Three small distance sensors look out of the front of a delivery robot's base, and each needs a holder under the steel deck. The deck has two M4 threads, 40 mm apart, 15 mm in from the face on which the sensor sits. The sensor's own plate is 62 mm wide and 18 mm tall; its two M3 fixing holes are 54 mm apart on a line 9 mm below the deck. A plug housing sticks out behind the plate, starting 17.5 mm below the deck, and must stay free. The sensor weighs about 10 g, so knocks while it is plugged in are the only load. Yearly need: 3,000.

With next to no load, the plug and the screws decide the shape. It is an angle, laser-cut from 3 mm steel sheet and bent once, hung with its 23 mm foot flat under the deck.

The wall is 64 mm wide, enough for fixing holes 54 mm apart, and ends 15 mm below the deck. That leaves 2.5 mm to the plug housing, so the plug needs no cut-out.

The M3 threads are tapped straight into the wall: 3 mm of sheet gives six turns, ample for a 10 g sensor, and saves loose nuts in a place that fingers barely reach. The bend's inside radius is 3 mm, so the wall is flat from 6 mm down. The threads, centred at 9 mm, begin only 1.5 mm below that, where bending would pull finished holes out of round, so they are drilled and tapped after it. The foot has two 4.5 mm holes. Free corners are rounded 3 mm; the part is tumbled and zinc plated.

The part in build123d (millimetres):

```python
"""Sensor bracket, drawn upside down: z = 0 is the deck's underside, and z points down from it."""

from build123d import *

SIDES = (-1, 1)  # left, right
CLEAR = {3: 3.4, 4: 4.5, 5: 5.5, 6: 6.6, 8: 9}  # ISO 273 clearance holes
SENSOR_Z = 194
DECK_Z = 203
BRACKET_T = 3
BRACKET_HOLE = 15
SENSOR_PITCH, SENSOR_FOOT_PITCH = 54, 40


def pair(x, y):
    return [(x, -y), (x, y)]


def outline(*steps):
    """A sketch within corners (u, v), rounded corners (u, v, radius) and arcs [through, to]."""
    ends = [s[1] if isinstance(s, list) else s for s in steps]
    with BuildSketch() as sketch:
        with BuildLine():
            for here, step, there in zip(ends, (*steps[1:], steps[0]), (*ends[1:], ends[0])):
                if isinstance(step, list):
                    ThreePointArc(here[:2], step[0], there[:2])
                else:
                    Line(here[:2], there[:2])
        make_face()
        for u, v, radius in (e for e in ends if len(e) == 3):
            fillet(sketch.vertices().sort_by_distance((u, v, 0))[0], radius)
    return sketch.sketch


def bent(t, *path):
    """The section of sheet t thick whose middle follows a path of right angles; inside radius t."""
    points = [Vector(p) for p in path]
    ways = [(b - a).normalized() for a, b in zip(points, points[1:])]
    flanks = []
    for side in SIDES:
        flank = []
        for p, a, b in zip(points, (Vector(), *ways), (*ways, Vector())):
            q, turn = p + (a + b).rotate(Axis.Z, 90) * side * t / 2, a.cross(b).Z
            flank.append((q.X, q.Y, t if turn * side > 0 else 2 * t) if turn else (q.X, q.Y))
        flanks.append(flank)
    return outline(*flanks[0], *flanks[1][::-1])


def drill(plane, points, d, depth=None):
    """Holes in the piece being built, square to the plane: through all, or reaching depth to either side of it."""
    with BuildSketch(plane, mode=Mode.PRIVATE) as holes:
        with Locations(*points):
            Circle(d / 2)
    extrude(holes.sketch, amount=depth or 600, both=True, mode=Mode.SUBTRACT)


def prism(plane, sketch, length, both=False):
    with BuildPart() as body:
        extrude(plane * sketch, amount=length, dir=plane.z_dir, both=both)
    return body.part


def angle(t, width, foot, height, foot_holes, wall_holes):
    """A bent angle: its wall's outer face is x = 0, its foot lies on z = 0 and points to -x. Holes: (points, diameter)."""
    with BuildPart() as piece:
        add(prism(Plane.XZ, bent(t, (-foot, t / 2), (-t / 2, t / 2), (-t / 2, height)), width / 2, both=True))
        fillet(piece.edges().filter_by(Axis.X).group_by(Axis.Z)[-1] + piece.edges().filter_by(Axis.Z).group_by(Axis.X)[0], 3)
        for plane, holes in ((Plane.XY, foot_holes), (Plane.YZ, wall_holes)):
            for points, d in holes:
                drill(plane, points, d)
    return piece.part


def row(pitch, z):
    return [(s * pitch / 2, z) for s in SIDES]


z = DECK_Z - SENSOR_Z

result = angle(BRACKET_T, SENSOR_PITCH + 10, 23, z + 6, [(pair(-BRACKET_HOLE, SENSOR_FOOT_PITCH / 2), CLEAR[4])], [(row(SENSOR_PITCH, z), 3)])
```
